- Carries refrigerant from one condenser tube to the next.
- Datum: the mouths of two parallel copper sockets, level with each other, axes 25.4 mm apart. Each is 8.06 mm in bore and 6 mm deep, for a torch-brazed joint.
- A lip of the cabinet's wall stands 23.6 mm beyond the mouths.
- R134a with ester oil; design pressure 20.7 bar. The inside must stay clean and dry.
- The torch must reach all round both mouths.
- Five per machine, 10,000 a year.

Copper tube of 7.938 mm leaves 0.12 mm of play in the sockets, a good gap for brazing. One mandrel bend of 12.7 mm radius sets the legs 25.4 mm apart; the mandrel keeps so tight a bend round.

Each leg is straight for 10 mm: 6 mm fills the socket, and 4 mm keeps the curve clear of the mouth, so that filler and flame get all round. The bend then stands 20.7 mm beyond the mouths, 2.9 mm short of the lip.

The wall is 0.7 mm. If the outside of the bend thins to 0.53 mm, 20.7 bar makes 2.07 × 7.94 / (2 × 0.53) = 16 MPa, which copper softened by brazing still carries.

The part in FreeCAD (millimetres):

```python
"""Return bend. z = 0 is the bottom of the sockets; their mouths lie at z = 6."""

import FreeCAD as App
import Part
from FreeCAD import Vector

SOCKET = 6  # depth of a brazed joint
TUBE_PITCH = 25.4
HAIRPIN_D = 7.938
PIPE_WALL = 0.7
PIPE_R = TUBE_PITCH / 2
RETURN_LEG = SOCKET + 4


def u_rod(leg, d):
    """A U along z whose ends lie on z = 0, a tube pitch apart along y."""
    circle = Part.makeCircle(d / 2, Vector(0, -PIPE_R, leg), Vector(0, 0, 1))
    section = Part.Face(Part.Wire(circle))
    straight = section.extrude(Vector(0, 0, -leg))
    bend = section.revolve(Vector(0, 0, leg), Vector(-1, 0, 0), 90)
    half = straight.fuse(bend)
    return half.fuse(half.mirror(Vector(0, 0, 0), Vector(0, 1, 0)))


outside = u_rod(RETURN_LEG, HAIRPIN_D)
bore = u_rod(RETURN_LEG, HAIRPIN_D - 2 * PIPE_WALL)

result = outside.cut(bore)
Part.show(result)
```
